Where a robot's large joint turns, a fixed collar faces a steel rim across a narrow gap. A flat ring has to fill that gap behind a rubber lip, and slide dry if the faces ever touch.

- Gap: 1.0 mm between collar face and rim.
- Collar face: Ø151 to Ø172. The ring lies on it, loose. The face looks up in the base joint and sideways in the shoulder joint.
- Rubber lip: bore Ø172, reaching 0.8 mm out from the collar face. It surrounds the ring.
- Rim: flat, Ø176, with screw heads sunk 0.2 mm on a Ø162.6 circle.
- Motion: up to 120°/s, a full turn each way.
- Splashed water and dust; no grease.
- 4,000 a year.

A flat ring with no load is a job for sheet. PET slides dry on steel, hardly swells in water and cuts cleanly with a die.

The sheet is 0.8 mm thick. That is level with the rubber lip and leaves 0.2 mm to the rim, so the two faces don't squeeze the ring. In the shoulder joint, where the collar faces sideways, the loose ring can lean over and brush the rim; it weighs only 6 g, and PET bears that dry. The outside is Ø171.6, which gives 0.2 mm of play all round inside the lip; the lip alone keeps the ring centred. The bore is Ø150.6, so the ring covers nearly the whole collar face. Being flat and unbroken, it also slides across the sunk screw heads without dropping into them.

The model, in CadQuery:

```python
"""Large slide ring."""

import cadquery as cq

BAND_LIP = 0.8

r = 88  # outside of the housing
band = (15, 2)  # width, thickness
seat = 75  # radius of all spigots
neck = r - band[1]

outside, bore = 2 * neck - 0.4, 2 * seat + 0.6
ring = cq.Workplane("XY").circle(outside / 2).circle(bore / 2).extrude(BAND_LIP)

result = ring
```
